Each hinge of a steel cabinet door is welded to a thin rim that would fold under load. Design the reinforcement between hinge and door frame.

Measure rearward from the inner face of the door's skin. The rim is 1.5 mm thick and 41 mm deep. The hinge's leaf, 32 mm high and 6.75 mm thick, lies against the rim's inside from 34 to 41 mm, and the pin's axis is at 41 mm. The door's box frame ends at 25 mm; its side member can be notched. When the door is shut, a fixed edge stands 9 mm inside the rim's inner face, between 30.5 and 33.5 mm.

Worst case: someone leans on the open door against its check strap. The lowest hinge then sees about 600 N sideways, and a single hinge may carry the door's 280 N weight.

Everything is welded and then coated. Three hinges a door, two doors: 1,200 pieces a year.

The pin is 41 - 25 = 16 mm behind the box frame, so 600 N gives 9,600 N mm there. From the leaf's 32 mm the load spreads at about 45 degrees over the 9 mm to the box frame, so 32 + 2 x 9 = 50 mm work there. The rim alone then has a section modulus of 50 x 1.5² / 6 = 18.75 mm³: 512 MPa, and it folds.

A flat S235 plate, 4 mm thick and 80 mm long, has 50 x 4² / 6 = 133 mm³ on the same width, which brings that down to 72 MPa. At the leaf's edge only 32 mm of it work, but the lever is 7 mm: 4,200 / 85 = 49 MPa.

The plate is 34 mm wide. It starts on the skin, passes through the notch in the side member and ends where the leaf begins, so the leaf is welded to its edge as well as to the rim. Its 4 mm leave 5 mm to the fixed edge.

It is a plain laser-cut rectangle without holes. The weld jig locates it, and either face can lie against the rim.

The model, in OpenSCAD:

```openscad
// Hinge doubler.

$fn = 96;

DOUBLER = [80, 34, 4];

long = DOUBLER[0];
wide = DOUBLER[1];
t = DOUBLER[2];

translate([-long / 2, 0, 0])
    cube([long, wide, t]);
```
